- Turning outer half of a hub motor in a robot's drive wheel. Datum: the wheel's inner face on the axle; z outward.
- A rubber tyre is vulcanised on: bore 154, z 4 to 44.
- Magnet ring inside, bonded: 139.94 outside, 126 inside, z 11 to 35. It runs round a stator of 125.
- Bearing 6003 (17 × 35 × 10) at z 34 to 44; its outer ring turns under the load.
- Encoder ring, 38 × 48 × 2, at z 31.5 to 33.5.
- A cover closes the inner side at z 4, with a spigot of 139.92 and six M3 screws on a 147 mm circle. It holds the wheel's other bearing, a 6805 (25 × 37 × 7) at z 4 to 11, and passes on 8 N m of braking.
- Tyre load 350 N; motor torque 13.5 N m.
- Wet floors on the outside. The need is 2,000 a year.

The air gap is only 0.5 mm, so magnets and bearing must share one axis. All the seats open toward the cover: the 140 mm magnet seat, the bearing's bore and the 48 mm encoder recess can be turned in one clamping. The magnet seat also centres the cover's spigot.

A356 cast in a permanent mould suits 2,000 a year and leaves little to turn away. The casting has machining stock and taper at the seats.

The rim is 7 mm thick, which puts the M3 threads in its middle with 2 mm of metal on each side. Braking asks little of them: 8 N m / (6 × 0.0735 m) = 18 N a screw. A step at z 35 stops the magnets. The web is 4 mm thick and swells to a boss round the bearing, whose bore is M7. That fit can still leave the ring 0.011 mm loose, so it goes in with retaining compound against creep. The outer end is closed, so water has no way in there. The joint with the cover is metal on metal, with no groove for a seal, and water would creep in if it were left bare: the face at z 4 gets a thin film of liquid gasket before the cover goes on. The film must be unbroken on the inner side of the screw holes, since water can come through those too. Whenever the cover has been off, both faces are cleaned and the film is renewed. The bearing seat is 0.2 mm deeper than the ring, so the cover's screws cannot preload it. Powder coats the rest, except the rim, where the rubber bonds.

The part in CadQuery (millimetres):

```python
"""Hub shell."""

import cadquery as cq

RIM_D = 154
HUB_COVER, HUB_WIDTH, MAGNET_SEAT_D = 4, 44, 140  # the face at HUB_COVER gets a film of liquid gasket
HUB_SCREW_RADIUS, HUB_SCREWS = 73.5, 6
SHELL_BEARING = (17, 35, 10)
BEARING_Z = (4, 34)
STACK_Z = (11, 35)
ENCODER_RING = (38, 48, 2)  # bore, outside, thickness
PITCH = {3: 0.5, 4: 0.7, 5: 0.8, 6: 1, 8: 1.25}


def tap_drill_depth(size, depth):
    return depth + 3 * PITCH[size]


def tapped(size, depth):
    """A blind thread that goes up from the origin, with the drill's point."""
    core, bottom = size - PITCH[size], tap_drill_depth(size, depth)
    return (
        cq.Workplane("XZ")
        .polyline([
            (0, 0), (size / 2, 0), (size / 2, depth), (core / 2, depth),
            (core / 2, bottom), (0.005, bottom + 0.3 * core), (0, bottom + 0.3 * core),
        ])
        .close()
        .revolve(360, (0, 0, 0), (0, 1, 0))
    )


AXLE_TIP = BEARING_Z[1] + SHELL_BEARING[2]
BOSS_RADIUS, HUB_FLOOR, HUB_THREAD = 22, HUB_WIDTH - 4, 8
SHELL_HOUSING = SHELL_BEARING[1] / 2 - 0.006
SEAT_FLOOR = AXLE_TIP + 0.2  # end play, so that the cover's screws can't preload the bearings
RING_RECESS, RING_BOSS = ENCODER_RING[1] / 2 + 0.025, ENCODER_RING[1] / 2 + 3  # radii; the recess is bored with the bearing's seat
ENCODER_Z = (BEARING_Z[1] - 0.5 - ENCODER_RING[2], BEARING_Z[1] - 0.5)


def hub_profile():
    """The shell's section, as (radius, z)."""
    rim, seat, bore = RIM_D / 2, MAGNET_SEAT_D / 2, SHELL_HOUSING
    mouth = [(rim, HUB_COVER), (seat + 0.5, HUB_COVER), (seat, HUB_COVER + 0.5)]
    face, floor = ENCODER_Z
    recess = [(RING_RECESS + 0.3, face), (RING_RECESS, face + 0.3), (RING_RECESS, floor), (bore + 0.5, floor), (bore, BEARING_Z[1])]
    return [
        (0, AXLE_TIP + 5), (BOSS_RADIUS, AXLE_TIP + 5), (BOSS_RADIUS + 5, HUB_WIDTH), (rim, HUB_WIDTH),
        *mouth, (seat, STACK_Z[1]), (seat - 3, STACK_Z[1]),
        (seat - 3.3, HUB_FLOOR), (RING_BOSS + 0.5, HUB_FLOOR), (RING_BOSS, face),
        *recess, (bore, SEAT_FLOOR), (14.2, SEAT_FLOOR), (14, AXLE_TIP + 1), (0, AXLE_TIP + 1),
    ]


def at_height(edge, z):
    return abs(edge.Center().z - z) < 0.01


shell = cq.Workplane("XZ").polyline(hub_profile()).close().revolve(360, (0, 0, 0), (0, 1, 0))

# the boss's rim and foot, then the corners of the floor inside
shell = (
    shell.edges("%CIRCLE")
    .filter(lambda e: at_height(e, AXLE_TIP + 5) or (at_height(e, HUB_WIDTH) and e.radius() < RIM_D / 2 - 1))
    .fillet(3)
)
shell = shell.edges("%CIRCLE").filter(lambda e: at_height(e, HUB_FLOOR)).fillet(2)

thread = tapped(3, HUB_THREAD).translate((0, 0, HUB_COVER)).val()
threads = (
    cq.Workplane("XY")
    .polarArray(HUB_SCREW_RADIUS, 0, 360, HUB_SCREWS)
    .eachpoint(lambda loc: thread.moved(loc))
)
for hole in threads.vals():
    shell = shell.cut(cq.Workplane(obj=hole))

result = shell
```
